Most of what lies above the frame of a model truck stands on this deck: motor cradle, servo pedestal and front floor. Datum: the steering post's axis, x forward, y left, in mm.
- Below: frame rails with their outer faces at y ±24. Tapped M3 holes in two cross members at x −107.5 and 5.5, y ±6. An 8 mm wide bar at x 62.5.
- A 10 mm round foot for the post rises through at the origin.
- A 28 mm gear, 5 mm wide, dips 0.5 mm below the deck's top at x −118.5.
- A rear deck, 2 mm thick, butts on at x −133.
- Above: a floor 90 mm wide from x 22.5 forward, with a bulkhead at x 91 to 93.
- Hull mounts hang below at x 68.5 to 88.5, out to y ±46.5, with 5 N each.
- Room: 117 mm between the tyres with the wheels straight.
- Quantity: one a year.

So many small walls stand on this plate that the joining method picks the material. Polystyrene welds to itself with solvent and needs no brackets, so I rout the deck from 2 mm sheet to match the rear deck.

It is 100 mm wide. That covers the hull mounts with 3.5 mm to spare and leaves over 8 mm to each tyre with the wheels straight. It runs from x −133 to 96.5, just past the bulkhead. A hull mount pulls with 5 N, 22.5 mm outside the rail. On a 20 mm strip of sheet that is 8 MPa, which polystyrene bears.

Four 3.4 mm holes take the screws into the cross members. The front bar is bonded, since the floor would bury screw heads there. The post's foot passes a 10.5 mm hole. The gear gets a 12 × 16 mm window, with its corners rounded to 1.2 mm for the cutter.

CAD program (build123d, mm):

```python
"""Main deck, with its underside on z = 0. The steering post's axis, the brief's datum, stands at x = 68.5 here."""

from build123d import *

X = Vector(1, 0, 0)
Z = Vector(0, 0, 1)
SIDES = (1, -1)  # left, right
CUT = Mode.SUBTRACT
MIDDLE_X = -4
AXLE_PITCH = 145
M3_CLEAR = 3.4
SHEET = 2
DECK_X = (-137, 165)
DECK_W = 100
SEAM_X = -64.5
GEAR_WINDOW = (-50, 12, 16)
DECK_SCREWS_X, DECK_SCREW_Y = (-39, 74), 6
BAR = 8
CENTRE_X = MIDDLE_X + AXLE_PITCH / 2
POST_X = CENTRE_X
FOOT_SEAT = 9
FOOT_STEPS = [(FOOT_SEAT + 0.05, BAR), (10, 12), (7.4, 7)]


def at(origin, z=Z, x=None):
    """A place with its z along z and its x as near to x as it can be."""
    z = Vector(z).normalized()
    x = Vector(x) if x is not None else (X if abs(z.X) < 0.9 else Z)
    return Plane(origin=Vector(origin), x_dir=x - z * x.dot(z), z_dir=z).location


def barrel(d, a, b, mode=Mode.ADD):
    a, b = Vector(a), Vector(b)
    with Locations(at((a + b) / 2, b - a)):
        Cylinder(d / 2, (b - a).length, mode=mode)


def outline(points, plane=Plane.XY, radius=0):
    area = sum(a[0] * b[1] - a[1] * b[0] for a, b in zip(points, points[1:] + points[:1]))
    with BuildSketch(plane) as s:
        Polygon(*(points if area > 0 else points[::-1]), align=None)
        if radius:
            fillet(s.vertices(), radius)
    return s.sketch


def rectangle(xs, ys):
    return [(xs[0], ys[0]), (xs[1], ys[0]), (xs[1], ys[1]), (xs[0], ys[1])]


def plate(shape, t, holes=(), windows=()):
    """A flat piece from z = 0 to t; holes are (x, y, diameter)."""
    with BuildPart() as p:
        extrude(outline(shape) if isinstance(shape, list) else shape, amount=t, dir=Z)
        for x, y, d in holes:
            barrel(d, (x, y, 0), (x, y, t), CUT)
        for window in windows:
            extrude(outline(window, radius=1.2), amount=t, dir=Z, mode=CUT)
    return p.part


def deck_screws():
    return [(x, side * DECK_SCREW_Y, M3_CLEAR) for x in DECK_SCREWS_X for side in SIDES]


x, length, width = GEAR_WINDOW

result = plate(rectangle((SEAM_X, DECK_X[1]), (-DECK_W / 2, DECK_W / 2)), SHEET, [*deck_screws(), (POST_X, 0, FOOT_STEPS[1][0] + 0.5)],
             [rectangle((x - length / 2, x + length / 2), (-width / 2, width / 2))])
```
